- Closes an electronics box on a vehicle that sprinkles water. It comes off for service.
- Datum: the lid's seat, at the box's centre; z up.
- Seat: four collars 5.5 mm across at x = ±45, y = ±47, on posts 8 mm across. Each has a pilot hole for a 2.9 mm tapping screw.
- Box: 100 x 104 mm outside with 5 mm corners; its rim lies at z = -2.
- A soft seal fills the gap above the rim. Its opening is 92 x 96 mm, with the corners cut off 9 mm at 45 degrees.
- Leads inside the box reach up to z = -8, and a thin aerial at x = -3, y = 36 reaches z = -5.
- Load: the squeezed seal pushes up between the screws.
- One a year.

The seal pushes the lid up along its edges while only the corners are held, so stiffness decides the shape. A flat plate of 2.5 mm gets a skirt beneath it, 2 mm thick and 7 mm deep, which stiffens it at little weight. The skirt stays 1 mm above the leads, and the aerial stands inside it.

Its outside is 78 x 95.4 mm. That passes the posts by 2 mm and the seal's edges at y = ±48 by 0.3 mm. At the seal's cut corners it may just touch, which soft foam allows.

Plate and skirt are printed as one piece in nylon, as a mould makes no sense for a single lid. The outline follows the box, with 5 mm corners and a 0.8 mm chamfer on top. Four 3.4 mm holes let the screws pull the lid down onto the collars.

The part in build123d (millimetres):

```python
"""Box lid."""

from build123d import *

CASE_SIZE = (100, 104, 44)
LID_T = 2.5
CASE_POSTS = [(x, y) for x in (-45, 45) for y in (-47, 47)]
CUT = Mode.SUBTRACT


def block(xs, ys, zs, radius=0, mode=Mode.ADD):
    """A box between the limits, with its upright edges rounded."""
    with BuildSketch(Plane.XY.offset(min(zs))) as sketch, Locations((sum(xs) / 2, sum(ys) / 2)):
        size = abs(xs[1] - xs[0]), abs(ys[1] - ys[0])
        RectangleRounded(*size, radius) if radius else Rectangle(*size)
    extrude(sketch.sketch, abs(zs[1] - zs[0]), mode=mode)


def both(half, middle=0):
    return middle - half, middle + half


length, width, _ = CASE_SIZE
with BuildPart() as lid:
    block(both(length / 2), both(width / 2), (0, LID_T), 5)
    chamfer(lid.faces().sort_by(Axis.Z)[-1].edges(), 0.8)
    block(both(length / 2 - 11), both(width / 2 - 4.3), (-7, 0), 3)
    block(both(length / 2 - 13), both(width / 2 - 6.3), (-7, 0), 1, CUT)
    with Locations(*CASE_POSTS):
        Hole(1.7)

result = lid.part
```
